- Arm that swings 64° with a pinion and pushes a toothed plate, 100 mm across, through a pawl below it.
- Datum: pinion axis, arm's underside; angles from +x.
- Pinion hub: 53.98 mm, 7 mm long, teeth above it. M4 screws from above on radius 31.5 at 11°, 71°, 131°, 191°, 251°; 5 mm dowel at −49°. Torque 35 N m.
- Pawl: 10 mm thick, 0.3 mm below the arm, on a pin with a 12.04 mm foot at (−10, 60); 760 N.
- Pawl spring: 5 mm coil along x at y = 69, 5.3 mm below the arm. It needs an abutment 8 mm from the pawl's side at x = −2.
- A second pawl's tip, level with the arm, must be held outside the toothed plate between about −30° and −40°.
- Room: radius 77 from 73° to 125°; 53 from −40° to 57°; 44 from −94° to −52°.
- 300 yearly.

One piece has to hold the driving pawl, back up its spring and lift the second pawl. It is milled from C45 plate, 7 mm thick to match the pinion's hub, with a 10 mm square lug left standing below for the spring.

The 54 mm bore centres it on the hub. If the dowel alone carried the torque, it would see 35 / 0.0315 = 1.1 kN, or 57 MPa in shear; five M4 screws clamp the joint as well.

The pawl pin's 12 mm hole is held to H6, because only the press fit keeps the pin in. The arm tapers past it, leaves 6.8 mm of wall at the nearest edge, and ends 76 mm from the axis.

The edge beside the arm is an arc of 51 mm radius down to −36°. It stands 1 mm outside the toothed plate, so it holds the second pawl clear. A 6 mm corner and a straight flank then lead down to the hub's 38 mm radius, and the tip rides up them without a step. At −40° the corner has fallen to 0.1 mm outside the plate, which is less than the milling tolerance. A tooth lies under the tip from −34° to −47°, though, so at worst the tip rests on the tooth's rim and can't drop in.

The model, in FreeCAD:

```python
"""Carrier."""

import math
import FreeCAD as App
import Part
from FreeCAD import Vector

LEAD = 0.5  # lead-in chamfer
DOWEL_TIGHT = -0.01
DOWEL_D = 5
PINION_HUB_D = 54
CARRIER_T = 7
PINION_SCREW_R = 31.5
RING_ANGLES = (60, 120, 180, 240, 300)
FEED_TURN = 49
PIVOT = (-10, 60)
PAWL_T = 10
PAWL_HUB_R = 8
PAWL_FLOAT = 0.3
PIN_FOOT_D = 12
SPRING_ARM = 9
POCKET_D = 5.5
LUG_POCKET = 4
LUG_GAP = 8
LUG = 10
LUG_FACE, SPRING_Y = PIVOT[0] + PAWL_HUB_R + LUG_GAP, PIVOT[1] + SPRING_ARM
LUG_TOP = SPRING_Y + LUG / 2
CARRIER_R, CARRIER_EDGE, CAM_R, CAM_END, THROAT_R = 38, 165, 51, -39, 8.5
ANVIL_R = 6


def polar(radius, angle):
    return radius * math.cos(math.radians(angle)), radius * math.sin(math.radians(angle))


def turned(point, angle, about=(0, 0)):
    c, s = polar(1, angle)
    return about[0] + point[0] * c - point[1] * s, about[1] + point[0] * s + point[1] * c


PINION_SCREWS = [polar(PINION_SCREW_R, a) for a in RING_ANGLES]
CARRIER_SCREWS = [turned(p, -FEED_TURN) for p in PINION_SCREWS]
CARRIER_DOWEL = polar(PINION_SCREW_R, -FEED_TURN)


def hole(d, deep, mouth=None):
    """A hole down from z = 0 with a chamfered mouth."""
    edge = LEAD if mouth is None else (mouth - d) / 2
    bore = Part.makeCylinder(d / 2, deep - edge, Vector(0, 0, -deep))
    return bore.fuse(Part.makeCone(d / 2, d / 2 + edge, edge, Vector(0, 0, -edge)))


def lug_block():
    box = Part.makeBox(LUG, LUG, LUG, Vector(LUG_FACE, LUG_TOP - LUG, -LUG))
    upright = [e for e in box.Edges if e.BoundBox.ZLength > LUG / 2]
    return box.makeFillet(1, upright)


def arm_corners(hub, edge, throat):
    """An arm round pivot and lug: it leaves a circle of radius hub by the tangent at the angle edge, and returns to one of radius throat."""
    start, side = polar(hub, edge), LUG_FACE + 2 * ANVIL_R
    return [start, (start[0] + (LUG_TOP - start[1]) / math.tan(math.radians(edge - 90)), LUG_TOP), (side, LUG_TOP), (side, math.sqrt(throat**2 - side**2))]


def carrier_plate():
    arm, cam = arm_corners(CARRIER_R, CARRIER_EDGE, CAM_R), polar(CAM_R, CAM_END)
    foot = polar(CARRIER_R, CAM_END - math.degrees(math.acos(CARRIER_R / CAM_R)))
    points = [Vector(*p, 0) for p in arm]
    cam_point, foot_point = Vector(*cam, 0), Vector(*foot, 0)
    outline = Part.Wire([
        Part.LineSegment(points[0], points[1]).toShape(),
        Part.LineSegment(points[1], points[2]).toShape(),
        Part.LineSegment(points[2], points[3]).toShape(),
        Part.Arc(points[3], Vector(CAM_R, 0, 0), cam_point).toShape(),
        Part.LineSegment(cam_point, foot_point).toShape(),
        Part.Arc(foot_point, Vector(*polar(CARRIER_R, 225), 0), points[0]).toShape(),
    ])
    plate = Part.Face(outline).extrude(Vector(0, 0, CARRIER_T))
    for corner, radius in ((arm[1], 12), (arm[2], 2), (arm[3], THROAT_R), (cam, 6)):
        middle = Vector(*corner, CARRIER_T / 2)
        plate = plate.makeFillet(radius, [e for e in plate.Edges if e.CenterOfMass.distanceToPoint(middle) < 0.01])
    return plate


carrier = carrier_plate().fuse(lug_block()).removeSplitter()

holes = [hole(PINION_HUB_D, CARRIER_T).translated(Vector(0, 0, CARRIER_T))]
holes += [hole(4, CARRIER_T, mouth=4.4).translated(Vector(*p, CARRIER_T)) for p in CARRIER_SCREWS]
holes.append(hole(DOWEL_D + DOWEL_TIGHT, CARRIER_T).translated(Vector(*CARRIER_DOWEL, CARRIER_T)))
holes.append(hole(PIN_FOOT_D, CARRIER_T).rotated(Vector(0, 0, 0), Vector(1, 0, 0), 180).translated(Vector(*PIVOT, 0)))
spring_pocket = Vector(LUG_FACE, SPRING_Y, -PAWL_FLOAT - PAWL_T / 2)
holes.append(Part.makeCylinder(POCKET_D / 2, LUG_POCKET, spring_pocket, Vector(1, 0, 0)))

for h in holes:
    carrier = carrier.cut(h)

result = carrier.removeSplitter()
Part.show(result)
```
